Small instruments on a buoy's mast each sit on a short upright, which is welded to a 4.8 mm plate. Please design the upright.

The instruments are made for 1 inch pipe. Their socket is 34.6 mm in bore and 40 mm deep, and its mouth must be 110 mm above the plate. An M6 bolt crosses the socket 14 mm above the mouth and 7 mm to one side of the axis. It must fix the heading.

A cable or hose of up to 6 mm runs down inside and leaves through a grommet in the plate, whose lip is 26 mm across. The heaviest instrument weighs 0.7 kg, and in a storm the wind pushes on it with 25 N, 250 mm above the plate. Salt air throughout. 72 a year.

The socket settles the outside: 1 inch pipe, 33.7 mm, with 0.9 mm of play to take the pipe's tolerance and the paint. A 2.6 mm wall leaves a bore of 28.5 mm, which clears the grommet's lip. I use 316, sawn square.

Strength hardly matters. The wind's 25 N × 250 mm is 6.3 N·m, and on 1,835 mm³ that is 3.4 MPa.

The length is 110 mm below the socket and 40 mm inside it, so 150 mm. One 6.3 mm hole is drilled through both walls, 124 mm up and 7 mm off the axis. Being off-centre, it leaves a gap of 18 mm on the other side of the bolt for the cable. It also means that the instrument can't be bolted on half a turn out. The bolt's small play in the hole allows about 1° of twist.

CAD program (build123d, mm):

```python
"""Sensor stalk."""

from build123d import *

STALK_PIPE = (33.7, 2.6)
STALK_SOCKET = 40
CROSS_HOLE = 6.3
CROSS_AT = (7, 14)
SENSOR_STALK_L = 150


def make_tube(size, length):
    with BuildPart() as tube:
        with BuildSketch():
            Circle(size[0] / 2)
            Circle(size[0] / 2 - size[1], mode=Mode.SUBTRACT)
        extrude(amount=length)
    return tube.part


length = SENSOR_STALK_L

with BuildPart() as stalk:
    add(make_tube(STALK_PIPE, length))
    with Locations(Pos(0, CROSS_AT[0], length - STALK_SOCKET + CROSS_AT[1]) * Rot(0, 90, 0)):
        Hole(CROSS_HOLE / 2)

result = stalk.part
```
